On five small air cylinder drives, the rod eye turns on a shoulder screw in a crank. The shoulder is 9.95 mm in diameter and 25 mm long. It stands on a steel washer of 16 mm outside diameter, and the screw's head closes the other end. The rod eye is 13.8 mm wide and must stay at the head's end.

Fill the rest of the shoulder so that the eye can't wander toward the crank, yet never gets clamped. The eye swings to and fro up to 103° at every carton, about nine times a minute. The cylinder's 295 N goes through the eye into the shoulder; your part sees only light side rubbing. Expect dust and no regular greasing. Quantity: 600 a year.

This is a loose distance sleeve with a rubbing end face. Brass C360 suits that: it rubs on steel without seizing when the grease is gone, and it turns and parts off cleanly from bar.

The shoulder leaves 25 - 13.8 = 11.2 mm. I make the sleeve 10.9 mm long, so 0.3 mm of play remains in the stack and tightening the screw can't clamp the eye. The bore is 10.1 mm, 0.15 mm over the shoulder, because the sleeve carries no radial load and should simply drop on.

The outside is 15 mm. That stays within the 16 mm washer, so the whole end face is supported, and leaves a wall of 2.45 mm. The outer edges are broken by 0.3 mm.

The model, in CadQuery:

```python
"""Crank spacer."""

import cadquery as cq

END_PLAY = 0.1
CRANK_PIN = 10
ROD_EYE_WIDTH = 13.8
EYE_REACH = 25

outside = 15
inside = CRANK_PIN + 0.1
length = EYE_REACH - ROD_EYE_WIDTH - 3 * END_PLAY

result = (
    cq.Workplane("XY")
    .circle(outside / 2)
    .extrude(length)
    .edges("%CIRCLE")
    .chamfer(0.3)
    .faces(">Z")
    .workplane()
    .hole(inside)
)
```
